- Pads the lower back against a powered suit, one on each side of the spine; 300 a year.
- It rests on a plastic plate, 34 mm high, that is flat from 19 to 66 mm from the spine's middle and bends away rearward nearer the spine.
- Two M4 screws hold that plate, 50 mm from the spine's middle and 8 mm above and below the plate's centre. Their washers are 12 mm across and 1 mm thick, and the heads add 2.2 mm.
- At least 20 mm between the two cushions stays open for the spine.
- The back presses on each side with up to 200 N for seconds, part of which a waist pad takes.
- Soaked in sweat, wiped down weekly, and taken off without tools to reach the screws or be replaced.

Weekly wiping rules out open foam with raw edges. The cushion is self-skinning foam blown in a shut mould, which gives a closed skin all round, and its flat back takes hook-and-loop tape.

It measures 55 × 34 mm, which covers the plate's flat, overhangs it by 8 mm toward the spine and leaves 22 mm between the pair. Two pockets, 13 mm across and 3.5 mm deep, swallow the washers and screw heads (3.2 mm). With 12 mm of thickness, 8.5 mm of foam remains over them under the flat of the front, but only about 3.7 mm at their upper and lower edges, where the bevel passes.

The front edges are bevelled by 7 mm so that no rim digs in as the wearer bends. The outline is symmetrical top to bottom, so one shape turned by 180° serves both sides. If the waist pad took nothing, 200 N on the flat of the front, 39.7 × 18.7 mm, would be about 0.27 MPa until the foam gives and the bevels bear too; comfort at that pressure has to be tried on wearers.

CAD program (FreeCAD, mm):

```python
"""Lumbar cushion. The origin is the middle of its base, 38.5 mm from the spine's middle; x points away from the spine, z toward the wearer."""

import math
import FreeCAD as App
import Part
from FreeCAD import Vector

RAIL_HOLE_X = 50
BRIDGE_W = 66
LOWER_BRIDGE = (80, 114)
LOWER_SCREW_YS = (89, 105)
CUSHION_T, CUSHION_X, CUSHION_BEVEL, CUSHION_POCKET = 12, 11, 8, (13, 3.5)  # the pockets take the heads and washers of the plate's screws
CUSHION_TAPER = 3
DRAFT = 2


def tan(a):
    return math.tan(math.radians(a))


def drafted(d, z0, z1, at=((0, 0),), draft=DRAFT):
    """Pins or bosses that measure d at z0 and narrow toward z1; a negative draft widens them."""
    height = abs(z1 - z0)
    direction = Vector(0, 0, 1 if z1 > z0 else -1)
    return [Part.makeCone(d / 2, d / 2 - height * tan(draft), height, Vector(x, y, z0), direction) for x, y in at]


def outline(x, y, radius, z=0, inset=0):
    """A rectangle with rounded corners, as a wire at height z; x and y are its half sizes before the inset."""
    cx, cy = x - radius, y - radius
    corners = [(cx, cy, 0), (-cx, cy, 90), (-cx, -cy, 180), (cx, -cy, 270)]
    arcs = [Part.makeCircle(radius - inset, Vector(px, py, z), Vector(0, 0, 1), a, a + 90) for px, py, a in corners]
    edges = []
    for arc, following in zip(arcs, arcs[1:] + arcs[:1]):
        edges += [arc, Part.makeLine(arc.Vertexes[-1].Point, following.Vertexes[0].Point)]
    return Part.Wire(edges)


def cushion_pockets(span, screw_ys):
    return [(RAIL_HOLE_X - (BRIDGE_W + CUSHION_X) / 2, y - sum(span) / 2) for y in screw_ys]


span = LOWER_BRIDGE
screw_ys = LOWER_SCREW_YS

x, y = (BRIDGE_W - CUSHION_X) / 2, (span[1] - span[0]) / 2
radius = CUSHION_BEVEL + 1
bevel = CUSHION_BEVEL - 1  # measured along the top and along the sloping sides
bevel_z = CUSHION_T - bevel * math.cos(math.radians(CUSHION_TAPER))

part = Part.makeLoft(
    [
        outline(x, y, radius),
        outline(x, y, radius, bevel_z, bevel_z * tan(CUSHION_TAPER)),
        outline(x, y, radius, CUSHION_T, CUSHION_T * tan(CUSHION_TAPER) + bevel),
    ],
    True,  # solid
    True,  # ruled
)
for pocket in drafted(CUSHION_POCKET[0], 0, CUSHION_POCKET[1], cushion_pockets(span, screw_ys)):
    part = part.cut(pocket)

result = part
Part.show(result)
```
